- Latches a plug to a round shroud by itself; a thumb push frees it.
- Datum: shroud axis, mid-height of the button; x toward the thumb, z toward the arriving shroud.
- Shroud, latched: ring 20.2 across, top face at z -1.6; above it a groove 17.8 across, 3.5 high. The plug's well round it is 20.8 across.
- Channel in the plug, x -11.1 to 11.8: y -16.2 to -12.5 at z ±3.2, and on to y -7.1 above z -1.3. It widens 0.6° a side toward the thumb.
- Roof window: x 2 to 6.5, y -17 to -13.2, to stop the button outward.
- Recess for the thumb end: 10.3 x 8.3, centred at y -11.8, floor at x 8.7; round its mouth a thumb well 13.8 x 10.6, 1.8 deep; plug's side at x 12.5.
- Spring: 2.8 across at y -14.7, from x -11.1, 10.5 long at rest.
- Travel 3. A flat cover on the plug's side must not free it.
- 150 N pull; V-0; 125 °C; 100,000 yearly.

The ring must push past without the button moving, so the catch sits on an arm of its own. Slide, catch and stop are one moulding in PA6-GF30 V0.

A slot frees the catch arm. The ring meets a bevel and bends the arm about 1.2, at an estimated 7 N. The catch's underside is square, 0.4 above the ring, so a pull does not cam it out.

Beside the catch a scoop of 10.4 radius is cut. After about 2.5 of travel it lies over the ring and lets it out. The pad stands at x 14 and its two ribs at 14.2, so a flat cover can push it only 1.7.

A second arm along the top, 0.9 thick, carries a 0.8 barb that snaps into the window and stops the button. It bends about 0.65, once. The spring lies in an open groove that the channel's wall closes. The pad is 9.6 x 7.6, with a 0.5 chamfer behind so that it enters its recess when pressed askew.

CAD program (CadQuery, mm):

```python
"""Button."""

from math import radians, tan
import cadquery as cq

deep_draft = 0.6
deep_lean = tan(radians(deep_draft))
field_depth = 0.2                                               # height of the pad's ribs
elbow_w = 25
window_x, window_y = (2, 6.5), (-17, -13.2)
well_d = 20.8
button_travel = 3
pad_x, pad_t, pad_y, pad_w, pad_h, pad_r = 14, 2.2, -11.8, 9.6, 7.6, 1.6
pad_lead = 0.5
pad_ribs, pad_rib_l = (-8.4, -9.6), 5
bar_end, bar_h, bar_front, bar_back = -8.1, 6.2, -16.1, -12.6   # at the far end
catch_y, catch_z, catch_land, catch_lead = -7.2, -1.2, 0.6, 3.4  # 0.4 above the shroud's ring; 150 N bear on it at 24 MPa (31 with play)
catch_slot, catch_slot_end, catch_neck, catch_haunch = 1, 2.1, 6, 0.3  # the arm thickens to its root: it gives 1.2 at 7 N and 1 % strain
arm_t, arm_gap, snap_root, barb_l, barb_h = 0.9, 1, -2, 1.6, 0.8  # the snap arm bends once, to 1.1 % strain
spring_y = -14.7
spring_fitted = 10.5
spring_bore = 3
pad_back = pad_x - pad_t
catch_root = pad_back - 0.5
bar_top = bar_h / 2 + (window_x[1] - bar_end) * deep_lean       # under the barb
shroud_d = 20.2
latch_groove_d = 17.8

barb_x, near = window_x[1], bar_h / 2 + (pad_back - bar_end) * deep_lean
front = cq.Workplane("XZ", origin=(0, bar_front, 0))

# bar, tapered like its channel
button = (
    front
    .polyline([(bar_end, -bar_h / 2), (pad_back + 0.2, -near), (pad_back + 0.2, near), (bar_end + 0.1, bar_h / 2)])
    .close()
    .extrude(bar_front - catch_y)
)
button = button.cut(
    cq.Workplane("XY")
    .box(elbow_w, -bar_back, catch_z + bar_h, centered=False)
    .translate((pad_back - elbow_w, bar_back, -bar_h))
)

# a slot frees the catch arm, which the entering ring bends aside; when pressed, the scoop lets the ring out
wall = [(button_travel, bar_back), (catch_root, bar_back - catch_haunch)]
outline = [(bar_end - 1, bar_back), *wall, *[(x, y + catch_slot) for x, y in wall[::-1]], (bar_end - 1, bar_back + catch_slot_end)]
slot = cq.Sketch().polygon([*outline, outline[0]]).vertices(">X").fillet(0.4)
catch_plane = cq.Workplane("XY", origin=(0, 0, catch_z))
button = button.cut(catch_plane.placeSketch(slot).extrude(bar_h, taper=-deep_draft))
button = button.cut(
    catch_plane
    .center(button_travel + catch_neck / 2, 0)
    .slot2D(catch_neck + shroud_d + 0.6, shroud_d + 0.6)
    .extrude(bar_h, taper=-deep_draft)
)

# the catch is square below and bevelled above; a pull pinches it between the ring and the channel's roof, and does not bend the arm
clear, root = well_d / 2 - 0.05, latch_groove_d / 2 + 0.05
button = button.cut(
    cq.Workplane("XZ")
    .polyline([(0, catch_z), (root, catch_z), (root, catch_z + catch_land), (clear, catch_z + catch_lead), (clear + 0.05, bar_h), (0, bar_h)])
    .close()
    .revolve(360, (0, 0, 0), (0, 1, 0))
)

# snap arm along the top, whose barb stops the button in the window
button = button.cut(
    front
    .moveTo(snap_root, bar_top - arm_t - arm_gap)
    .lineTo(barb_x + arm_gap, bar_top - arm_t - arm_gap)
    .lineTo(barb_x + arm_gap, bar_h)
    .lineTo(barb_x, bar_h)
    .lineTo(barb_x, bar_top - arm_t)
    .lineTo(snap_root + 0.4, bar_top - arm_t)
    .tangentArcPoint((-0.4, -0.4))
    .close()
    .extrude(bar_front - bar_back)
)
button = button.union(
    front
    .polyline([(barb_x - barb_l, bar_top - 0.2), (barb_x, bar_top - 0.2), (barb_x, bar_top + barb_h), (barb_x - 0.4, bar_top + barb_h),
               (barb_x - barb_l, bar_top - 0.1)])
    .close()
    .extrude(bar_front - window_y[1] + 0.4)
)

# thumb pad, with a lead-in behind
pad = (
    cq.Workplane("XY", origin=(pad_back + pad_t / 2, pad_y, 0))
    .box(pad_t, pad_w, pad_h)
    .edges("|X").fillet(pad_r)
    .faces("<X").edges().chamfer(pad_lead)
    .faces(">X").edges().fillet(0.4)
)
button = button.union(pad)
button = button.union(
    cq.Workplane("YZ", origin=(pad_x, 0, 0))
    .pushPoints([(y, 0) for y in pad_ribs])
    .slot2D(pad_rib_l, 0.6, 90)
    .extrude(field_depth)
)

# the spring's groove, which the channel's wall closes
button = button.cut(
    cq.Workplane("YZ", origin=(bar_end, 0, 0))
    .center(spring_y - spring_bore / 2, 0)
    .slot2D(2 * spring_bore, spring_bore)
    .extrude(spring_fitted - button_travel)
)

result = button
```
